A robot's turret turns about a fixed upright tube that leads a 70 mm bundle of cables through a greased gear unit and keeps the grease off them. Measured up from the underside of the base's floor, the tube is held in a 100 mm H7 bore from 0 to 27 mm, a 100 × 125 × 12 mm lip seal in the turret runs on it from 224 to 236 mm, and the turret's deck lies at 262 mm; gear and turret leave a 108 mm passage round it, and push-in edge guards for an 89 mm bore go into both ends. The turret turns at up to 105°/s, the tube goes in last, from above and through the seal, and 400 are made a year.

One outside diameter serves both the press fit and the seal, so the tube can pass the lip on its way down. I turn it from C45 tube and grind the outside to 100.09 mm js6, Ra 0.4.

In the H7 bore that leaves 0.044 to 0.101 mm of interference, so the tube cannot turn with the seal. It stays about 4 mm clear of the gear and turret.

The foot tapers by 2 mm on the radius at 20°. A square edge would cut or fold the lip as it enters.

The tube is 270 mm long: 5 mm below the floor, and 3 mm above the deck so that its guard stands free. The 88.9 mm bore leaves a 5.6 mm wall and room for the bundle inside the guards.

The part in CadQuery (millimetres):

```python
"""Cable tube. Z runs up from the base's foot; the underside of the base's floor lies at Z = 260."""

import math
import cadquery as cq

SEAL_LEAD = 20
NECK_FLOOR = 30
SLEW_Z = 290
TUBE_SEAT = 100
TUBE_BORE = 88.9
TUBE_TOP = 525
TUBE_FOOT = SLEW_Z - NECK_FLOOR - 5

TUBE_PRESS = 0.09


def sealed_tube(bore, outer, z0, z1, lead):
    """It is pressed in last, from above: its tapered foot goes through the lip seal from the seal's back."""
    return (
        cq.Workplane("XZ")
        .moveTo(bore / 2, z0)
        .lineTo(outer / 2 - lead, z0)
        .lineTo(outer / 2, z0 + lead / math.tan(math.radians(SEAL_LEAD)))
        .lineTo(outer / 2, z1)
        .lineTo(bore / 2, z1)
        .close()
        .revolve(360, (0, 0, 0), (0, 1, 0))
        .faces(">Z").edges().chamfer(1)
        .faces("<Z").edges(cq.selectors.RadiusNthSelector(0)).chamfer(0.5)
    )


result = sealed_tube(TUBE_BORE, TUBE_SEAT + TUBE_PRESS, TUBE_FOOT, TUBE_TOP, 2)
```
